As a laboratory centrifuge's lid shuts, this part passes its last 4.4 mm down to a microswitch, and lifts it with at least 1.3 N if unlatched. It slides in an ABS guide whose top centre is the datum (x right, y rearward, z up): the bore narrows from 4.1 mm to 3.7 mm at its floor, z −18.5; a spring on the guide is 5 mm outside, 4.3 mm inside, 15.5 mm free and gives 0.22 N/mm; a fixed stop on the axis ends at z 11.4; and the lid's rib, 1.4 × 2.4 mm, lands at x 0.5, y −8.2 in a 7.6 mm wide window turned 25° toward +x, and ends at z 6.1. The switch's 4.8 mm roller, centred at z −14.6, reaches 0.8 mm in front of the axis, trips 1.2 mm behind it and is crushed beyond 2 mm; 10,000 a year work among splashes.

The rib lands 8.2 mm in front of the guide's axis, so the part is a round stem with a head that reaches out through the window. I mould it in acetal, which slides on ABS without grease and isn't harmed by splashes.

The head's underside sits 9.4 mm above the guide, so a spring 15.5 mm free would start at 0.22 × (15.5 − 9.4) = 1.3 N. The lid would get less, because it bears on the head 8.2 mm off the axis and the stem rubs in its 10.5 mm of guide: at a friction of 0.2, 1.34 / (1 + 0.2 × 2 × 8.2 / 10.5) = 1.0 N, which misses the 1.3 N by 0.3 N. I therefore ask the spring's designer for 18 mm free at the same rate; the lid then gets 0.22 × (18 − 9.4) / 1.31 = 1.4 N. With the same wire and coils, only wound further apart, that spring still shuts solid at 2.8 mm, and it is 4.4 mm long when the stem meets the guide's floor. A head 1.7 mm thicker underneath would also give the lid its 1.3 N, but the 15.5 mm spring would then shut solid before the stem got there. The head is 6.8 mm wide, and the window's sides keep it from turning.

The stem is 3.5 mm thick at its end and tapers like the bore, with 0.3 mm of play at rest. Above its ramp it bears over 10.5 mm. The offset push would jam it only at a friction above 10.5 / (2 × 8.2) = 0.64, far more than acetal on ABS gives.

A ramp at 40° to the axis wedges the roller aside. The roller then rests on the ramp's top edge, about 1.7 mm behind the axis: past the trip point, but short of crushing the switch.

CAD program (OpenSCAD, mm):

```openscad
// Switch plunger.
// The origin is on the stem's axis, under the head: at rest, 9.4 above the guide's top centre.
// WINDOW_AT, PLUNGER_AT, PLUNGER_TOP and PLUNGER_END count from the centrifuge's own origin, where that centre is at [15.5, -79.5, 35.6].
// The stem's ramp wedges the switch's roller aside as the part goes down.

$fn = 96;

DRAFT = 0.6;
WINDOW_AT = [17.3, -90.4];
WINDOW_ANGLE = 25;
WINDOW_W = 7.6;
PLUNGER_AT = [15.5, -79.5];
PLUNGER_TOP = 47;
PLUNGER_END = 22.1;
PLUNGER_D = 3.5;
HEAD_R = 3;
HEAD_H = 2;

eps = 0.01;
stem_end = PLUNGER_END - PLUNGER_TOP + HEAD_H;

// The arm that reaches from the head into the window.
module arm() {
    translate(WINDOW_AT - PLUNGER_AT)
        rotate(WINDOW_ANGLE)
            rotate([90, 0, 90])
                linear_extrude(WINDOW_W - 0.8, center = true)
                    polygon([[2.5, 0], [4.2, -1.5], [4.6, -4], [6, -4], [6.1, 0],
                             [9.4, 0], [9.4, 2], [7.1, 2], [4.4, 1.1], [2.5, 1.1]]);
}

// The round head and the drafted stem, which widens upward from its free end.
module head_and_stem() {
    rotate_extrude()
        polygon([[0, stem_end],
                 [PLUNGER_D / 2, stem_end],
                 [PLUNGER_D / 2 - stem_end * tan(DRAFT), 0],
                 [HEAD_R, 0],
                 [HEAD_R, HEAD_H],
                 [0, HEAD_H]]);
}

// Cutter for the ramp at the stem's end.
module ramp() {
    translate([0, PLUNGER_D / 2, stem_end])
        rotate([90, 0, 90])
            linear_extrude(2 * PLUNGER_D, center = true)
                polygon([[-2.5, -eps], [0.5, -eps], [0.5, 3.6], [-2.5, 0]]);
}

module plunger() {
    difference() {
        union() {
            arm();
            head_and_stem();
        }
        ramp();
    }
}

plunger();
```
